A welded frame for a tracked vehicle needs short cross members that join each side beam to a fore-and-aft member further in. Measured inward from the beam's outer face, the beam's flat top runs from 0 to 60 mm, and the inner member's upright side face stands at 277 mm. That member is 50 mm high, with its underside level with the beam's top, and the cross member's top must be level with it because a deck rests on both. The worst load is 2,000 N downward at the inner end, outdoors in rain and mud. A plate will close the outer end by welding. We need 480 a year.

The height is settled at 50 mm, so only width and wall are mine. The load acts 217 mm inside the beam's edge, which gives 434 N·m. A 70 × 50 × 4 tube laid flat has a section modulus of about 13 cm³ and sees 33 MPa, so a jolt of twice the load is still far below the 235 MPa yield of S235. The 70 mm width also gives the deck a broad seat and a long weld on the beam.

The piece is sawn square to 277 mm, so that it butts against the inner member and ends level with the beam's outer face. Both ends are welded shut, and hot air must get out during welding. A 5 mm vent in the underside at mid-length does that. It lies clear of the beam, and later lets condensation drain.

CAD program (build123d, mm):

```python
"""Cross stub."""

from build123d import *

GAUGE = 1260
TRACK_X = GAUGE / 2
BEAM = (60, 60, 4)
CROSS = (70, 50, 4)
TIE = (50, 50, 4)
VENT_D = 5
CROSS_END = TRACK_X + BEAM[0] / 2
SEAT_X = 333
STUB_L = CROSS_END - SEAT_X - TIE[0]


def tube_section(w, h, wall):
    with BuildSketch(Plane.YZ) as section:
        RectangleRounded(w, h, 2 * wall)
        RectangleRounded(w - 2 * wall, h - 2 * wall, wall, mode=Mode.SUBTRACT)
    return section.sketch


DOWN = (Align.CENTER, Align.CENTER, Align.MAX)
section = CROSS
length = STUB_L
vent = True

with BuildPart() as tube:
    extrude(tube_section(*section), length)
    if vent:
        with Locations((length / 2, 0, 0)):
            Cylinder(VENT_D / 2, section[1], align=DOWN, mode=Mode.SUBTRACT)

result = tube.part
```
